This is the pressure tube of a grapple's cylinder, 90 mm bore, 300 bar, with a relief valve at 330 bar; 150 a year. Stations count from the base pin's axis. The welded-in base has a 90.9 mm spigot that ends at 117 mm, and its weld root is at 111 mm. The piston's rear face runs from 117 to 292 mm. It is 56 mm long, with its first guide strip 5 mm and its seal 23 mm from that face, and it is put in from the far end.

The gland screws in there with an M96 x 2 thread from 391 to 423 mm, and its seal lies at 372 to 378 mm. Oil for the rod side enters at 360 mm through a welded boss of 32 mm. When opening, the gland is pushed out with 132 kN. Two links pass on either side, 120 mm apart.

Between links 120 mm apart, a 110 mm tube leaves 5 mm a side and a 10 mm wall. At 300 bar the bore sees 152 MPa. That suits cold-drawn S355, which also welds well. At the thread's relief, 96.4 mm wide, 132 kN adds only 60 MPa along the tube, and the gland's seal keeps pressure away from there.

Welding the port boss would pull a finished bore, so the tube is threaded and honed after it. The boss sits in a 32.2 mm pocket that locates it.

The base comes last, on a vee with 30 degree flanks and a 1 mm land. The bore there is widened to 91 mm for 8 mm and ramps back at 15 degrees, ending at 121 mm, just behind the first guide strip, so the strip never leaves the honed bore.

At the port the bore opens to 92 mm with the same ramps, so the piston seal meets no sharp hole edge on its way in.

The part in FreeCAD (millimetres):

```python
"""Barrel."""

import FreeCAD as App
import Part
from FreeCAD import Vector
from math import radians, tan

WELD_PLAY = 0.2
BORE = 90
BARREL_D = 110
BARREL_FROM, BARREL_TO, WELD_LAND, WELD_FLANK = 111, 423, 1, 30  # a vee through the wall, on the base's spigot
RELIEF_BORE, RELIEF_L, RAMP = 91, 8, 15  # the bore is wider at that weld, and at the port, so that no seal meets an edge
PORT_AT = (84, 360)
PORT_SEAT = 52
PORT_D = 32
OIL_D = 8
CHAMBER_D, CHAMBER_W = 92, 12
GLAND_THREAD, GLAND_THREAD_L, RELIEF_W = 96, 32, 4


def section(profile):
    """The half section of a round piece from corners (diameter, z)."""
    points = [Vector(d / 2, 0, z) for d, z in profile]
    return Part.Face(Part.makePolygon(points + points[:1]))


def rod(d, start, end):
    """A plain cylinder between two points: an oil way, a drilled hole or a boss."""
    way = Vector(*end) - Vector(*start)
    return Part.makeCylinder(d / 2, way.Length, Vector(*start), way)


VEE_ROOT = RELIEF_BORE + 2 * WELD_LAND
VEE_W = (BARREL_D - VEE_ROOT) / 2 * tan(radians(WELD_FLANK))


def ramp(d):
    """Length of the slope from that diameter to the bore."""
    return (d - BORE) / 2 / tan(radians(RAMP))


THREAD_FROM = BARREL_TO - GLAND_THREAD_L
BARREL_MOUTH = [(GLAND_THREAD + 0.4, THREAD_FROM - RELIEF_W), (GLAND_THREAD - 3, THREAD_FROM - RELIEF_W), (BORE, THREAD_FROM - RELIEF_W - 5)]
BARREL_RELIEF = [(RELIEF_BORE, BARREL_FROM), (RELIEF_BORE, BARREL_FROM + RELIEF_L), (BORE, BARREL_FROM + RELIEF_L + ramp(RELIEF_BORE))]
BARREL_CHAMBER = [(d, PORT_AT[1] + s * (CHAMBER_W / 2 + run)) for s, d, run in ((1, BORE, ramp(CHAMBER_D)), (1, CHAMBER_D, 0), (-1, CHAMBER_D, 0), (-1, BORE, ramp(CHAMBER_D)))]

part = section([(VEE_ROOT, BARREL_FROM), (BARREL_D, BARREL_FROM + VEE_W), (BARREL_D, BARREL_TO - 1), (BARREL_D - 2, BARREL_TO), (GLAND_THREAD, BARREL_TO),
                (GLAND_THREAD, THREAD_FROM), (BARREL_MOUTH[0][0], THREAD_FROM), *BARREL_MOUTH, *BARREL_CHAMBER, *BARREL_RELIEF[::-1]]).revolve(Vector(0, 0, 0), Vector(0, 0, 1), 360)
part = part.cut(rod(PORT_D + WELD_PLAY, (PORT_SEAT, 0, PORT_AT[1]), (BARREL_D, 0, PORT_AT[1])))
part = part.cut(rod(OIL_D, (0, 0, PORT_AT[1]), (BARREL_D, 0, PORT_AT[1])))

result = part
Part.show(result)
```
